Half of an aircraft's tailplane must pitch 20° up and down, yet fold forward about a pin of its own. This part links the two motions. From the pitch axis and the aircraft's middle plane (x forward, y outboard, z up, mm), a 4 mm shaft comes from a bearing whose face is at y 25.5. A fin root fills y 30.9 to 40 forward of x −14.5, and must be passed; inboard of it the fin's hinge spring, 12.4 mm across, lies about x −3, z −11.5. Behind the root, at x −27, stand the 4 mm fold pin at y 39.5, a 3 mm stop pin at y 47.8, and a spring's 1.1 mm leg at y 33.8; the tailplane's sleeve ends at z −1.4 above. The drive is a 2 mm pin circling at radius 9 about a servo axis 22 away, 30° below forward. The tailplane lifts 2.9 N at y 140, and the drive gives a peak of 0.22 N m at neutral. A hundred a year are needed.

The way round the fin makes this a crank: an arm runs back inboard of the fin root, and a bar turns outboard behind it. It holds three pressed pins in little space, so I mill it from 7075-T6 in two set-ups, then drill and ream the bar in a jig.

The arm is 4 mm thick, from y 25.8 to 29.8, which leaves 1.1 mm to the fin root. At 20° its lower edge comes within 0.6 mm of the fin's spring. The bar is 8 × 4 mm and ends at y 50.4, just past the stop pin. At the fold pin's hole only 4 mm of its width is left: 2.9 N × 100 mm over 10.7 mm³ is 27 MPa.

An open fork takes the drive pin, with a slot of 2.04 mm. At neutral the pin runs 13 mm from the pitch axis, so the servo's torque grows by 13 / 9 = 1.44. At 20° it has moved out to about 15.7 mm, still inside the fork's end at 18 mm.

CAD program (CadQuery, mm):

```python
"""Port carrier."""

import math
import cadquery as cq

PRESS = 0.02
RUN = 0.04  # the drive pin's play in its slot
TAIL_X = -301
TAIL_Y = 39.5
PITCH_X = -274
TAIL_PIN = 4
TAIL_STOP_R = 8.3
TAIL_STOP_D = 3
CARRIER_D = 4
CARRIER_Y = (25.8, 29.8)
CARRIER_HUB_R = 4
BAR_W = 8
BAR_Z = (-5.5, -1.5)
BAR_END = 50.4
FORK_ANGLE = -30
FORK_W = 5.2
FORK_SLOT = (11.5, 18)
HORN_PIN = 2
TAIL_SPRING_WIRE = 1.1
TAIL_SPRING_MEAN = 11
LEG_BEND = 1.25
LEG_PLAY = 0.5


def across(y):
    """The plane square to the y axis at y, facing inboard."""
    return cq.Workplane("XZ", origin=(0, y, 0))


LEG_RADIUS = math.hypot(TAIL_SPRING_MEAN / 2, LEG_BEND * TAIL_SPRING_WIRE)
LEG_HOLE = TAIL_SPRING_WIRE + LEG_PLAY

BAR_X = TAIL_X - PITCH_X
BAR_T = BAR_Z[1] - BAR_Z[0]
CARRIER_T = CARRIER_Y[1] - CARRIER_Y[0]
BAR_HOLES = [(TAIL_Y, TAIL_PIN - PRESS), (TAIL_Y + TAIL_STOP_R, TAIL_STOP_D - PRESS), (TAIL_Y - LEG_RADIUS, LEG_HOLE)]


def make_port_carrier():
    """A crank from the pitch axis back round the fin to the fold pin."""
    aft, front = BAR_X - BAR_W / 2, BAR_X + BAR_W / 2
    side = across(CARRIER_Y[1])
    fork_side = side.transformed(rotate=(0, 0, FORK_ANGLE))

    # Seen from the side: the arm back to the bar, and the fork that the horn's pin drives.
    hub = side.circle(CARRIER_HUB_R).extrude(CARRIER_T)
    arm = (
        side.polyline([(0, 3), (front + 3, 2), (aft, BAR_Z[1]), (aft, BAR_Z[0]), (front + 1, BAR_Z[0]), (front / 2, -3), (0, -3)])
        .close()
        .extrude(CARRIER_T)
    )
    fork = fork_side.center(FORK_SLOT[1] / 2, 0).rect(FORK_SLOT[1], FORK_W).extrude(CARRIER_T)
    bar = across(BAR_END).center(BAR_X, sum(BAR_Z) / 2).rect(BAR_W, BAR_T).extrude(BAR_END - CARRIER_Y[1])
    carrier = hub.union(arm).union(fork).union(bar)

    slot_d = HORN_PIN + RUN
    slot_middle = FORK_SLOT[1] - 2
    slot_length = 2 * (slot_middle - FORK_SLOT[0]) + slot_d
    carrier = carrier.cut(fork_side.center(slot_middle, 0).slot2D(slot_length, slot_d).extrude(CARRIER_T))
    carrier = carrier.cut(side.circle((CARRIER_D - PRESS) / 2).extrude(CARRIER_T))
    for y, d in BAR_HOLES:
        carrier = carrier.cut(cq.Workplane("XY", origin=(BAR_X, y, BAR_Z[0])).circle(d / 2).extrude(BAR_T))
    return carrier


result = make_port_carrier()
```
